A clamping jaw pushes a window sash forward through a pad that is set to the profile's width, and a pair of these rods keeps the pad square to the jaw. Measured from the jaw block's front face, the pad's back stands anywhere from 8 to 82 mm ahead; the pad is 10 mm thick with two through holes of 7.97 mm, 36 mm apart, and the block is 56 mm deep with matching 8.1 mm bores and a 5 mm clamp screw that meets one rod 11 mm behind the face. When the jaw is down and drawn back, a beam of the table lies 43 mm behind the block. The 754 N push goes through a separate screw, but friction on the sash can drag the pad sideways with 225 N; 160 rods are needed a year, for use among PVC chips.

The rod has to fill the pad, span the widest gap and still be held in the block. That is 10 + 82 + 23 = 115 mm, and the 23 mm left in the bore covers the clamp screw at 11 mm. At the narrowest gap the rod stands 115 − 10 − 8 − 56 = 41 mm out behind the block, which clears the table's beam by 2 mm.

The diameter is 8 mm. It presses into the pad's 7.97 mm hole and slides in the block's 8.1 mm bore, so one plain diameter does both jobs.

Sideways, each rod takes half of 225 N at the pad's face, 92 mm out: 113 × 92 / 50.3 = 207 N/mm². Hardened shaft steel carries that easily, and its hard skin keeps the clamp screw from raising a burr that would jam in the bore.

The stock comes ground to size, so only the ends are worked. They are faced and chamfered by 1 mm, to lead into the pad's hole and the block.

The part in CadQuery (millimetres):

```python
"""Long pad rod, from its end in the pad at z = 0 down to its end in the jaw block."""

import cadquery as cq

PAD_ROD = (8, 60)
LONG_PAD_ROD = 115

d = PAD_ROD[0]
length = LONG_PAD_ROD

result = cq.Workplane("XY").circle(d / 2).extrude(-length).faces("|Z").chamfer(1)
```
